In a tendon-driven hand, 32 tubes of 1.6 mm pass from forearm to wrist, and something must keep them in order there. Take the wrist axis as x and zero height. The tubes come up in two fans of sixteen, from two layers at y ±24.7 and ±26.4, at z -34.5, to a narrow slot just above the axis, and sweep in y as the wrist bends 60° each way. The forearm's cap has a window of 46.9 x 49.2 mm, centred at x 0.15, from z -27 to -21.5. M2.5 threads open into its underside at x 26.7, y ±8. A second window through the same roof, for the gears, opens into the first from x -30 and runs from y -12.1 to 21.5. In it an idler gear of 11.1 mm tip radius, at x -29.4 to -23.4 and centred at y 3.5, z -22.8, drives a wheel of 13.2 mm tip radius on the axis, at x -29.6 to -22.7. Below, the wrist servo's bracket stands at x -22.7 to -19.5, y ±19.6, up to z -27.5, and the servo fills x -19.5 to 18.5, y ±20, up to z -28. Fingers and tubes must be kept out of that mesh. A sensor lead passes at x 19, y 0 in a 6 mm grommet. The load is only the tubes' side push; 200 a year.

Sixteen lanes across the window allow a pitch of 2.8 mm. I make each slot 1.9 mm wide, which gives a tube 0.3 mm of play and leaves webs of 0.9 mm. The slots run from 8.5 to 22 mm either side of the middle, so the tubes can sweep without meeting an end.

The gear guard grows out of the same piece. It follows the teeth at 0.4 mm, meets the wheel square so that nothing is drawn in, and has a cheek 1 mm thick between mesh and tubes. Thirty-two slots, a curved hood and a flange below the window would need a complicated mould, so at 200 a year the part is sintered from PA12 powder, hood upward, then smoothed and painted. The top is 2 mm thick. The flange takes two screws from below, and the lead's grommet has its own 6 mm hole.

The model, in build123d:

```python
"""Cord comb. Its slots keep the 32 tubes in their lanes, and let them swing clear of every edge as the wrist bends.
Heights count from the forearm's foot, so the wrist axis lies at z = 269."""

from collections import namedtuple
from math import acos, atan2, cos, degrees, hypot, radians, sin
from build123d import *

BOTH = (1, -1)
CLEAR = {1.6: 1.8, 2: 2.4, 2.5: 2.9, 3: 3.4}
GROMMET = (0.9, 6, 4)
COMB_LEAD_X = 19
Servo = namedtuple("Servo", "w l h along across thread spline stall rated rpm grams")
WRIST_SERVO = Servo(20, 40, 38, (-6.5, 24), 6.5, 2.5, (5.9, 5.4, 25, 3), 4.9, 1.6, 75, 70)
WRIST_Z = 269
CAP_ROOF = 242
LUG_IN = 30
COMB_SLOT, COMB_PITCH, COMB_X, COMB_HALF, COMB_TOP, COMB_T = (1.9, 8.5, 22), 2.8, (-23.2, 23.5), 24.5, 248.2, 2
COMB_FLANGE, COMB_SCREW, COMB_WALL, COMB_RIB = (30.5, 27), (26.7, 8), 1, 6
HOOD_PLAY, HOOD_WINDOW = 0.4, (4.7, 33.6)  # the idler's hood: its gap to the teeth; its window's middle and length
HOOD_SPREAD, HOOD_MOUTH, HOOD_CHEEK = 34, 24.5, 11  # about the wrist axis: half the angle of its outside and of its mouth, and its cheek's radius
COMB_XS = [(k - 7.5) * COMB_PITCH for k in range(16)]
MODULE = 0.6
WHEEL_TEETH = 42
IDLER_TEETH = 35
PINION_TEETH = 20
WHEEL_R, IDLER_R, PINION_R = (MODULE * n / 2 for n in (WHEEL_TEETH, IDLER_TEETH, PINION_TEETH))
WRIST_SERVO_X = -19.5
PINION_AT = (10, 231)
PINION_WAY, PINION_SPAN = degrees(atan2(PINION_AT[1] - WRIST_Z, PINION_AT[0])), hypot(PINION_AT[0], PINION_AT[1] - WRIST_Z)
IDLER_SPAN = WHEEL_R + IDLER_R
IDLER_WAY = PINION_WAY - degrees(acos((IDLER_SPAN**2 + PINION_SPAN**2 - (IDLER_R + PINION_R) ** 2) / (2 * IDLER_SPAN * PINION_SPAN)))
IDLER_AT = (IDLER_SPAN * cos(radians(IDLER_WAY)), WRIST_Z + IDLER_SPAN * sin(radians(IDLER_WAY)))
BRACKET_TOP = PINION_AT[1] + WRIST_SERVO.w / 2 + 0.5
WHEEL_X = (-29.6, -22.7)
X = Vector(1, 0, 0)
Z = Vector(0, 0, 1)
UP = (Align.CENTER, Align.CENTER, Align.MIN)
CUT, KEEP = Mode.SUBTRACT, Mode.INTERSECT


def side(x):
    """Sketch plane square to x, with y and z as its coordinates."""
    return Plane.YZ.offset(x)


def level(z):
    return Plane.XY.offset(z)


def polar(r, angle):
    return r * cos(radians(angle)), r * sin(radians(angle))


def slab(xs, ys, zs, mode=Mode.ADD):
    """A box between two values on each axis."""
    with Locations([tuple(sum(pair) / 2 for pair in (xs, ys, zs))]):
        Box(*(abs(a - b) for a, b in (xs, ys, zs)), mode=mode)


def rods(points, way, d, length, mode=Mode.ADD):
    with Locations([Plane(p, z_dir=way).location for p in points]):
        Cylinder(d / 2, length, align=UP, mode=mode)


def holes(points, way, d, depth):
    rods(points, way, d, depth, CUT)


def about_mesh(spread, reach):
    """A wedge from the wrist axis toward the idler."""
    ends = [polar(reach, IDLER_WAY + s * spread) for s in (-1, 1)]
    return Polygon((0, WRIST_Z), *((y, WRIST_Z + z) for y, z in ends), align=None, mode=Mode.PRIVATE)


foot, (x0, x1), (width, inner, outer) = CAP_ROOF - COMB_T, COMB_X, COMB_SLOT
under, cheek_x = COMB_TOP - COMB_T + 0.5, WHEEL_X[1] + 0.3
with BuildPart() as part:
    with BuildSketch(level(CAP_ROOF)):
        with Locations((sum(COMB_X) / 2, 0)):
            RectangleRounded(x1 - x0, 2 * COMB_HALF, 3.2)
    extrude(amount=COMB_TOP - CAP_ROOF)
    with BuildSketch(level(foot)):
        with Locations((x0, 0)):
            RectangleRounded(COMB_FLANGE[0] - x0, 2 * COMB_FLANGE[1], 6, align=(Align.MIN, Align.CENTER))
        with Locations((WRIST_SERVO_X, 0)):
            Rectangle(10, 2 * (COMB_HALF - COMB_WALL), align=(Align.MAX, Align.CENTER), mode=CUT)
    extrude(amount=COMB_T)
    with BuildSketch(level(foot)):
        with Locations((sum(COMB_X) / 2, 0)):
            RectangleRounded(x1 - x0 - 2 * COMB_WALL, 2 * (COMB_HALF - COMB_WALL), 2.2)
    extrude(amount=COMB_TOP - CAP_ROOF, mode=CUT)
    slab((x0, WRIST_SERVO_X), (-COMB_RIB, COMB_RIB), (BRACKET_TOP + 0.3, COMB_TOP))  # it comes to rest on the servo's bracket
    # a hood shuts in the idler and its mesh, and meets the wheel square, so that nothing is drawn in
    with BuildSketch(level(under), mode=Mode.PRIVATE) as plan:
        with Locations((0.2 - LUG_IN, HOOD_WINDOW[0])):
            RectangleRounded(14, HOOD_WINDOW[1] - 0.4, 3, align=(Align.MIN, Align.CENTER))
    room = extrude(plan.sketch, WRIST_Z - under, mode=Mode.PRIVATE)
    with BuildSketch(side(-LUG_IN), mode=Mode.PRIVATE) as hood:
        add(about_mesh(HOOD_SPREAD, 2 * IDLER_SPAN))
        with Locations((0, WRIST_Z)):
            Circle(WHEEL_R + MODULE + HOOD_PLAY, mode=CUT)
        with Locations((0, COMB_TOP)):
            Rectangle(2 * COMB_HALF, COMB_T, align=(Align.CENTER, Align.MAX))
    add(extrude(hood.sketch, LUG_IN + x0 + COMB_WALL, X, mode=Mode.PRIVATE) & room)
    with BuildSketch(side(cheek_x)):
        add(about_mesh(HOOD_SPREAD, IDLER_SPAN))
        with Locations((0, WRIST_Z)):
            Circle(WHEEL_R + MODULE + HOOD_PLAY + COMB_WALL, mode=KEEP)
            Circle(HOOD_CHEEK, mode=CUT)
    extrude(amount=COMB_WALL, dir=X)
    with BuildSketch(side(x0)):
        with Locations(IDLER_AT):
            Circle(IDLER_R + MODULE + HOOD_PLAY)
        add(about_mesh(HOOD_MOUTH, IDLER_SPAN - 3))
    extrude(amount=-LUG_IN, mode=CUT)
    with BuildSketch(level(COMB_TOP)):
        with Locations([(x, s * (inner + outer) / 2) for x in COMB_XS for s in BOTH]):
            SlotOverall(outer - inner, width, rotation=90)
    extrude(amount=-COMB_T, mode=CUT)
    holes([(COMB_SCREW[0], s * COMB_SCREW[1], foot) for s in BOTH], Z, CLEAR[2.5], COMB_T)
    holes([(COMB_LEAD_X, 0, COMB_TOP)], -Z, GROMMET[1], COMB_T)

result = part.part
```
